A tracked cleaning vehicle carries each belt on a frame of two upright plates, 114 mm apart. This is the outer plate. Datum: midway between sprocket and idler axes, on their line; x forward, z up.

- Four roller axles end here, at x = ±110 and ±330, z = -87, each held by an M12 screw and bringing up to 2.5 kN.
- The idler, at x = 568.75, is guided by a 30 mm round bush that moves 25 mm back and 15 mm forward.
- The sprocket, at x = -568.75 with a 160 mm tip radius, must come off outward.
- A 12 mm bulkhead is welded on at x = 77 to 89. It passes on half of an 11 kN spring load. Spanners must reach 46 mm nuts on both its faces, and 30 mm nuts at x = 16 to 44. The three nuts behind the bulkhead are put on through this plate, over the end of a rod at x = -30.
- A 6 mm top plate, 780 mm long, is welded across the upper edges of both plates.
- A guard is held by M6 screws at x = ±385, z = ±77.
- The belt's inner face runs at z = ±142.
- Mud and stones; 200 a year.

Everything here is a profile with holes, so the plate is laser cut from 8 mm S355, then drilled and tapped. Eight millimetres leaves enough depth to tap the guard's M6 holes.

The plate is 210 mm high, which keeps it 37 mm from the belt above and below. Its front end is rounded about the idler's axis; there 12 mm remain when the idler is 25 mm back. The rear stops at x = -410, so the sprocket passes outward with a tooth gap turned forward.

A slot 70 mm long and 30.4 mm high gives the bush its 40 mm of travel. Two windows, 110 mm high, let the spanners in, and leave a 20 mm bar to weld to the bulkhead. A common 46 mm open spanner is about 96 mm across its head, so windows 90 mm high would be 6 mm too low for it.

At the front nut a roller at x = 110, where the brief has it, would be in the spanner's way too: it reaches up to z = -32, and the spanner's head down to z = -48. So this plate departs from the brief and has that roller's hole at x = 170, where the roller begins at x = 115, 11 mm ahead of the nut. The inner plate's designer is asked to move its hole by the same 60 mm. The roller at x = -110 then carries 250 mm of belt instead of 220 on even ground, so up to 2.5 x 250 / 220 = 2.8 kN. On 12 x 8 mm of its hole that makes 30 MPa; the rollers' designer is asked to allow for it.

Beside the windows 100 x 8 = 800 mm2 remain, so 5.5 kN makes only 7 MPa. The bar is the weaker spot: with all 5.5 kN at its middle, 5500 x 110 / 8 = 75 600 N mm on 8 x 20 x 20 / 6 = 533 mm3 makes 142 MPa, well under the 355 MPa at which S355 yields.

The model, in CadQuery:

```python
"""Outer frame plate. X is forward and Y up (the brief's z); the brief's datum lies at Y = 180."""

import cadquery as cq

CLEAR = {3: 3.4, 4: 4.5, 5: 5.5, 6: 6.6, 8: 9, 10: 11, 12: 13, 20: 21}  # ISO 273 clearance holes
LINK_PITCH, LINKS, SPROCKET_TEETH = 65, 50, 15
AXLE_Z = 180
WHEEL_X = (LINKS - SPROCKET_TEETH) * LINK_PITCH / 4
BELT_INNER_R = 142
GUARD_SCREWS = [(x, z) for x in (-385, 385) for z in (-77, 77)]
FRAME_T = 8
FRAME_H = 210
FRAME_REAR_X = -410
ROLLER_XS = (-330, -110, 170, 330)  # the third stands clear of the spanner on the bulkhead's front nut
ROLLER_D = 110
ROLLER_Z = AXLE_Z - BELT_INNER_R + ROLLER_D / 2
GUIDE_D = 30
RECOIL = 25
TAKE_UP = 15
NUT_WINDOWS, WINDOW_H = [(9, 128), (114, 42)], 110  # x, length: for a spanner on each side of the bulkhead


plate = (
    cq.Workplane("XY")
    .moveTo(FRAME_REAR_X, AXLE_Z - FRAME_H / 2)
    .lineTo(WHEEL_X, AXLE_Z - FRAME_H / 2)
    .threePointArc((WHEEL_X + FRAME_H / 2, AXLE_Z), (WHEEL_X, AXLE_Z + FRAME_H / 2))
    .lineTo(FRAME_REAR_X, AXLE_Z + FRAME_H / 2)
    .close()
    .extrude(FRAME_T)
    .edges("|Z")
    .edges("<X")
    .fillet(10)
)

# the rollers' screw holes and the idler's slot
plate = plate.cut(
    cq.Workplane("XY")
    .pushPoints([(x, ROLLER_Z) for x in ROLLER_XS])
    .circle(CLEAR[12] / 2)
    .extrude(FRAME_T)
)
plate = plate.cut(
    cq.Workplane("XY")
    .center(WHEEL_X + (TAKE_UP - RECOIL) / 2, AXLE_Z)
    .slot2D(RECOIL + TAKE_UP + GUIDE_D, GUIDE_D + 0.4)
    .extrude(FRAME_T)
)

plate = plate.cut(
    cq.Workplane("XY")
    .pushPoints([(x, z + AXLE_Z) for x, z in GUARD_SCREWS])
    .circle(6 / 2)
    .extrude(FRAME_T)
)
for x, length in NUT_WINDOWS:
    plate = plate.cut(
        cq.Workplane("XY")
        .center(x, AXLE_Z)
        .rect(length, WINDOW_H)
        .extrude(FRAME_T)
        .edges("|Z")
        .fillet(10)
    )

result = plate
```
